Needed: 40 wheel bodies a year for a pavement delivery robot with solid rubber tyres that staff can change.

All distances are from the hub's mounting face, outboard positive.
- Hub: 118 mm face, 51.95 mm boss standing 10.5 proud, six M5 screws on a 106 mm circle.
- Tyre: middle plane at -13. Its bead is 24.6 wide with a 211 mm bore, is to be stretched by 2 to 3 percent, and needs side walls up to 225 mm diameter.
- The outboard side wall is a separate ring that seats at -1, centres on a 180 mm bore and has six M4 holes on a 192 mm circle.
- Trim cap: six hooks for 22 mm holes on a 152 mm circle, gripping at -8; its feet rest at +1.5.
- Room inboard to -55.
- Load: 810 N up and 220 N sideways at the road, 38 N m. Salt and rain.

At 40 a year I turn the wheel from 6061-T6. A casting would need a pattern and would still have to be machined at the bore and the tyre seat.

Bare 6061 pits in road salt, under the bead and round stainless screws. The wheel is therefore anodised after machining, 20 microns thick and sealed. The layer takes at most 0.02 off the 52 mm bore, which still clears the boss by 0.03. It could make the M4 threads bind, so they are plugged in the bath. The ring's screws are set with medium thread lock, which keeps salt out of their threads so that they still come out when a tyre is changed. Each tyre change needs fresh thread lock.

The tyre seat is 216 mm across, which stretches the 211 mm bead by 2.4 percent. It is 24 wide, so the bolted ring squeezes the bead by 0.6. The inboard side wall, 225 mm and 3 thick, is part of the wheel. The rim's wall is 5 mm.

The web is 9.5 mm thick from -8 to +1.5, exactly what the cap's hooks and feet span. It steps to 5 mm over the hub's face, where a 52 mm bore finds the boss. A 179.9 mm shoulder centres the ring, and its six M4 threads run through 7 mm of metal.

The drive torque puts only 38 / 0.053 / 6 = 120 N on each hub screw.

The part in build123d (millimetres):

```python
"""Wheel, 6061-T6, in its sizes before anodising (20 microns, sealed). z is the distance from the robot's middle, outboard positive; the hub's mounting face, the brief's zero, is at z = 238."""

import math
from functools import cache
from build123d import *

def sin(a):
    return math.sin(math.radians(a))


def cos(a):
    return math.cos(math.radians(a))


def circle(d, angles, x=0, y=0):
    """Points on a circle of diameter d."""
    return [(x + d / 2 * cos(a), y + d / 2 * sin(a)) for a in angles]


TRACK = 450
HUB_PCD = 106
HUB_FACE = 238
SIX = range(0, 360, 60)
BETWEEN = range(30, 360, 60)
WHEEL_WINDOWS = (22, 152)
RIM_D = 216
RIM_FLANGE_D = 225
RIM_W = 24
CAP_REST = 239.5
RIM_IN = (TRACK - RIM_W) / 2
RIM_OUT = (TRACK + RIM_W) / 2
RIM_PCD = 192
WEB_Z = (230, 243)
WHEEL = ([(RIM_FLANGE_D, RIM_IN - 3), (RIM_FLANGE_D, RIM_IN), (RIM_D, RIM_IN), (RIM_D, RIM_OUT), (179.9, RIM_OUT), (179.9, CAP_REST), (129, CAP_REST), (122, WEB_Z[1])],
         [(206, RIM_IN - 3), (206, WEB_Z[0]), (128, WEB_Z[0]), (120, HUB_FACE), (52, HUB_FACE), (52, WEB_Z[1])])
CLEAR = {3: 3.4, 4: 4.5, 5: 5.5, 6: 6.6, 8: 9}
DOWN = (Align.CENTER, Align.CENTER, Align.MAX)


def at(point, way=(0, 0, 1), x=None):
    """A place whose z points along way."""
    return Plane(point, x_dir=x or ((0, 1, 0) if abs(way[0]) > 0.9 else (1, 0, 0)), z_dir=way).location


def on_face(z, spots, down=False):
    return [at((x, y, z), (0, 0, -1 if down else 1)) for x, y in spots]


def drill(places, d, depth):
    """Flat-ended holes that go down from each place."""
    with Locations(*places):
        Cylinder(d / 2, depth, align=DOWN, mode=Mode.SUBTRACT)


def lathe_outline(outside, inside, edge=0.5):
    """Half section (radius, z) of a turned piece, with a lead-in chamfer on each square outer corner."""
    corners = [Vector(d / 2, z) for d, z in outside + inside[::-1]]
    if not inside or not inside[-1][0]:
        corners.insert(len(outside), Vector(0, outside[-1][1]))
    if not inside:
        corners.append(Vector(0, outside[0][1]))
    points = []
    for before, here, after in zip(corners[-1:] + corners, corners, corners[1:] + corners[:1]):
        a, b = here - before, after - here
        if here.X and a.normalized().cross(b.normalized()).Z > 0.99:
            size = min(edge, round(0.3 * min(a.length, b.length), 1))
            points += [here - a.normalized() * size, here + b.normalized() * size]
        else:
            points.append(here)
    return [(p.X, p.Y) for p in points]


def spin(points, mode=Mode.ADD, arc=360):
    """Revolves a half section (radius, z) about z."""
    with BuildSketch(Plane.XZ) as section:
        Polygon(*points, align=None)
    revolve(section.sketch, Axis.Z, arc, mode=mode)


@cache
def make_wheel():
    with BuildPart() as wheel:
        spin(lathe_outline(*WHEEL))
        drill(on_face(WEB_Z[1], circle(HUB_PCD, BETWEEN)), CLEAR[5], WEB_Z[1] - HUB_FACE)
        drill(on_face(WEB_Z[1], circle(WHEEL_WINDOWS[1], SIX)), WHEEL_WINDOWS[0], WEB_Z[1] - WEB_Z[0])
        drill(on_face(RIM_OUT, circle(RIM_PCD, BETWEEN)), 4, RIM_OUT - WEB_Z[0])  # M4 threads, plugged for anodising; screws set with medium thread lock
    return wheel.part


result = make_wheel()
```
